- A vacuum manifold with ten valves hangs on two upright M12 studs. This bar crosses the top of the station's frame and holds them.
- It runs front to rear between two 40 square rails, inner faces 1,120 apart; undersides are level. Positions count from the front rail's inner face.
- Studs: on the bar's centre line at 225 and 855. Each passes up through the bar and hangs by a nut on a washer 37 across and 3 thick.
- The welded manifold and frame both scatter, so each stud needs 6 of play every way and must still hang plumb.
- Load, with vessels: 231 N on the front stud, 309 N on the rear one.
- Two cable saddles are screwed to the underside with M4, at 105 and 165 on the centre line. Their screws go in from below.
- 40 a year, indoors.

Play decides the holes: a 12 stud with 6 each way needs 24, drilled through both walls so that the stud can't lean on the lower one.

Play decides the width too. A 37 washer pushed 6 aside reaches 24.5 from the centre line. A 60 wide tube with 4 mm corners is flat to 26, so the washer still lies level; a 50 wide one would be flat only to 21.

The bar is 60 x 20 x 2 S235 tube, sawn to 1,120 and welded between the rails. Its weakest place is the rear stud's hole, which takes 24 out of both broad walls. The rear end carries 282 N, 0.265 m away: 75 N m on about 1,210 mm³, or some 60 MPa, a quarter of yield. The nuts take up its sag when the manifold is levelled.

Two 6 mm holes in the lower wall take M4 rivet nuts for the saddles.

The model, in build123d:

```python
"""Hanger bar.

x runs forward from the rear rail's inner face, and the underside lies on z = 0.
HANGER_YS and SADDLE_YS count from the front rail's outer face, so they are 40 more than the brief's positions.
"""

from build123d import *

Z = Vector(0, 0, 1)
UP = (Align.CENTER, Align.CENTER, Align.MIN)
DEPTH = 1200
TUBE, TUBE_WALL, TUBE_R = 40, 2.5, 4
SPAN = DEPTH - 2 * TUBE
BAR_W = 60
BAR_H = 20
BAR_WALL = 2
RIVETS = {4: (6, 9, 1, 8.5, 4.5), 6: (9, 13, 1.5, 12, 6.5)}  # rivet nuts: hole, head, its height, length as set, thread
HANGER_YS = (265, 895)
HANGER_FLOAT = 6  # each way in the bar, so that the studs hang plumb wherever the welded line lies
SADDLE_YS = (145, 205)


def at(point, z=Z, x=None):
    """A place whose z axis, and x axis if given, point the ways named."""
    return Location(Plane(origin=point, z_dir=z, x_dir=x))


def rod(points, way, d, length, mode=Mode.ADD):
    with Locations(*[at(p, way) for p in points]):
        Cylinder(d / 2, length, align=UP, mode=mode)


def drill(points, way, d, depth):
    rod(points, way, d, depth, Mode.SUBTRACT)


def box_tube(length, wide=TUBE, high=TUBE, wall=TUBE_WALL):
    with BuildSketch(Plane.YZ) as section:
        with Locations((wide / 2, high / 2)):
            RectangleRounded(wide, high, TUBE_R)
            RectangleRounded(wide - 2 * wall, high - 2 * wall, TUBE_R - wall, mode=Mode.SUBTRACT)
    extrude(section.sketch, length)


with BuildPart() as bar:
    box_tube(SPAN, BAR_W, BAR_H, BAR_WALL)
    drill([(DEPTH - TUBE - y, BAR_W / 2, 0) for y in HANGER_YS], Z, 12 + 2 * HANGER_FLOAT, BAR_H)
    drill([(DEPTH - TUBE - y, BAR_W / 2, 0) for y in SADDLE_YS], Z, RIVETS[4][0], BAR_WALL)

result = bar.part
```
